A cooled drawer stack hangs under a laboratory robot's rail. This part closes its housing from below and along the foot of the right side, and ties the front frame to the rear bulkhead. Sizes in mm, from the housing's middle, front edge and underside.

- Frame: 190.5 wide, underside at height 4.5, reaching 10 back. M3 threads face down, 60 either side, 5 back; they may lie 0.3 off, fore or aft.
- Bulkhead: front face 315 back, M3 clearance holes 60 either side at height 11, screws from behind. Its right lip, 95.2 out, has an M3 nut 325 back at height 14.
- Jacket: left wall's inside 95.5 out. Right wall, outside 97 out, stops at height 67; rear edge 330 back.
- Side insulation comes down to height 12.5.
- A drain boss, 20 across, meets the bulkhead centrally at height 17.
- Drawers pull the frame with 12 N.
- Wiped with 70% ethanol.
- 300 a year.

The part finishes the housing's skin and holds frame and bulkhead together at the bottom. One 1.5 mm sheet of 5052 aluminium does both, laser-cut, folded and powder coated. Steel of that thickness would weigh nearly three times as much.

The right flange lies flush with the jacket and ends 0.4 mm below it. It runs on past the bulkhead to 330 mm, so one screw clamps flange and lip. The left lip is only 9 mm high, which keeps it under the side insulation, and it starts 11 mm back because the frame fills that corner.

At the rear stand two tabs, each 30 mm wide. A full flange of their 13.5 mm height would run into the drain boss, which reaches down to height 7. The tabs carry clinched M3 nuts, as 1.5 mm of sheet holds only three turns of thread. The holes for the frame's screws are 4.2 mm wide, so an M3 screw can shift 0.6 mm either way.

CAD program (OpenSCAD, mm):

```openscad
// Base. z = 0 is its own underside, 3 above the housing's.

$fn = 96;

SIDES = [-1, 1];
T = 1.52;  // all aluminium sheet, and its inside bend radius
BEND = 2 * T;
RELIEF = 1;  // corner cut-outs reach this far past the bends
CLEAR_3 = 3.4;
CLINCH_3 = 4.2;  // hole
WIDTH = 194;
DEPTH = 330;
INSIDE_X = WIDTH / 2 - T;
CORE_X = INSIDE_X - 0.25;  // frame, base and bulkhead leave room for the jacket's folds and coat
// the base's flange makes up the right side, as the brake folds no deeper U
SEAM_Z = 67;
SEAM_GAP = 0.4;
LAP_SCREW_Z = 14;
JACKET_SCREW_Y = 325;
SET_HOLE = 4.2;
BASE_Y = 0.3;
BASE_Z = 3;
BASE_LIP = 9;
TAB_W = 30;
TAB_H = 13.5;
BASE_SCREW_X = 60;
BASE_SCREW_Y = 5;
BASE_SCREW_Z = 11;
BULKHEAD_Y = 315;
FRAME_BACK = 10;

side = SEAM_Z - SEAM_GAP - BASE_Z;
corner = BEND + RELIEF;
eps = 0.01;

// A rectangle from the origin, with its corner there rounded.
module rounded(width, high, r) {
    hull() {
        translate([r, r]) circle(r);
        translate([r, 0]) square([width - r, high]);
        translate([0, r]) square([width, high - r]);
    }
}

// The section of a sheet along x with a flange of this height folded up at x = 0.
module fold(width, high) {
    difference() {
        rounded(width, high, BEND);
        translate([T, T]) rounded(width, high, T);
    }
}

// The floor with its left lip and right side.
module pan() {
    length = BULKHEAD_Y - corner - BASE_Y;
    translate([0, BASE_Y + length, 0]) rotate([90, 0, 0]) linear_extrude(length) {
        translate([-CORE_X, 0]) fold(CORE_X + 1, BASE_LIP);
        translate([WIDTH / 2, 0]) mirror([1, 0]) fold(WIDTH / 2 + 1, side);
    }
}

module tab() {
    translate([-TAB_W / 2, BULKHEAD_Y, 0]) rotate([90, 0, 90])
        linear_extrude(TAB_W) mirror([1, 0]) fold(3 * BEND, TAB_H);
}

module drill(d) {
    cylinder(d = d, h = 40, center = true);
}

difference() {
    union() {
        pan();
        for (s = SIDES) translate([s * BASE_SCREW_X, 0, 0]) tab();
        // the lap over the bulkhead
        translate([INSIDE_X, BULKHEAD_Y - corner - 1, BEND])
            cube([T, DEPTH - BULKHEAD_Y + corner + 1, side - BEND]);
    }
    // room for the frame
    translate([-CORE_X - corner, -FRAME_BACK - RELIEF, -eps])
        cube([2 * corner, 2 * (FRAME_BACK + RELIEF), BASE_LIP + 2 * eps]);
    translate([WIDTH / 2, JACKET_SCREW_Y, LAP_SCREW_Z - BASE_Z]) rotate([0, 90, 0]) drill(CLEAR_3);
    for (s = SIDES) {
        translate([s * BASE_SCREW_X, BASE_SCREW_Y, 0]) drill(SET_HOLE);
        translate([s * BASE_SCREW_X, BULKHEAD_Y, BASE_SCREW_Z - BASE_Z]) rotate([90, 0, 0]) drill(CLINCH_3);
    }
}
```
